- The open, channel-shaped body of a carrier robot twists when one wheel lifts, by up to 930 N m. This part closes the nose bay from above, to stop the channel from warping.
- Datum: x from midway between the axles, y from the centreline, z from the ground.
- Side walls: inner faces at y ±162.
- Nose: inner face at x -589, inside corners of radius 10.
- Bulkhead behind: front face at x -456.5, with a notch from y -28 to 28 that is open above z 177.
- Two upright lugs, 4.76 thick, inner faces at y ±13. Their heads stand above z 200 between the nose and x -514; behind that, their upper edges lie near z 180.
- An actuator swings above. Its housing comes down to z 196 at x -498.
- Rain and mud fall in from above and must run off.
- 40 a year.

A closed box resists warping where an open channel doesn't, so the part is a plate welded to walls, nose, bulkhead and lugs. It is 3 mm S355, cut flat by laser. Even if this box took all the twist, with a depth near 50 mm, the shear would be 930,000 / (2 × 324 × 50 × 3.04), about 9 MPa.

The plate is 324 × 134 mm and leaves 0.1 mm at its seams. Its front corners have the nose's 10 mm radius.

It slopes down 10 degrees to the rear and ends at the bulkhead's notch, where the rain runs off. Even so, the plate stays about 8 mm below the actuator's housing.

Two slots, 5.2 wide and 82 long, are open at the front edge. The plate drops over the lugs' heads through them and comes down on the rear ends of their tails, where it is welded. It is also welded to the heads along both sides of each slot, because open slots would break the box. The same weld fills the 5 mm or so that each slot leaves open behind its head.

The model, in build123d:

```python
"""Front torsion plate. It drops over the pivot lugs' heads and lies on their tails. Rain runs off it through the bulkhead's notch.

Drawn flat: the underside lies on z = 0, the rear edge on x = 0, and the front is at -x.
In the robot the lower rear edge lies at x -457.1, z 177.1, and the plate rises 10 degrees from there to the front.
"""

import math
from build123d import *

PLATE = 3.04
LUG = 4.76
SEAM = 0.1
SIDES = (-1, 1)  # left, right
TUB_Y = 165
NOSE_X = -592
WALL_Y = TUB_Y - PLATE
NOSE_R = 10
CROSS_X = (-455, -310.5, 310.5, 455)
FRONT_FALL = 10
LUG_SLOT = (LUG + 0.4, 82)
FORK_Y = 13


def outline(points):
    """A polygon; a third number rounds that corner."""
    corners = [Vector(*p[:2]) for p in points]
    arcs, ends = [], []
    for k, (point, corner) in enumerate(zip(points, corners)):
        if len(point) == 2:
            ends.append((corner, corner))
            continue
        back, on = (corners[k - 1] - corner).normalized(), (corners[(k + 1) % len(corners)] - corner).normalized()
        half, r = math.radians(back.get_angle(on)) / 2, point[2]
        ends.append((corner + back * r / math.tan(half), corner + on * r / math.tan(half)))
        arcs.append(Edge.make_three_point_arc(ends[-1][0], corner + (back + on).normalized() * (r / math.sin(half) - r), ends[-1][1]))
    lines = [Edge.make_line(a[1], b[0]) for a, b in zip(ends, ends[1:] + ends[:1]) if (a[1] - b[0]).length > 1e-6]
    face = Face(Wire(arcs + lines))
    return Sketch([face if face.normal_at().Z > 0 else -face])


FRONT_TORSION_X = CROSS_X[0] - PLATE / 2 - SEAM - PLATE * math.sin(math.radians(FRONT_FALL))  # x of the plate's lower rear edge in the robot
FRONT_TORSION_L = (FRONT_TORSION_X - NOSE_X - PLATE - SEAM) / math.cos(math.radians(FRONT_FALL))

y, (wide, deep) = WALL_Y - SEAM, LUG_SLOT
with BuildPart() as plate:
    with BuildSketch():
        add(outline([(-FRONT_TORSION_L, -y, NOSE_R), (0, -y), (0, y), (-FRONT_TORSION_L, y, NOSE_R)]))
        with Locations(*[(-FRONT_TORSION_L, side * (FORK_Y + LUG / 2)) for side in SIDES]):
            RectangleRounded(2 * deep, wide, 2, mode=Mode.SUBTRACT)
    extrude(amount=PLATE)

result = plate.part
```
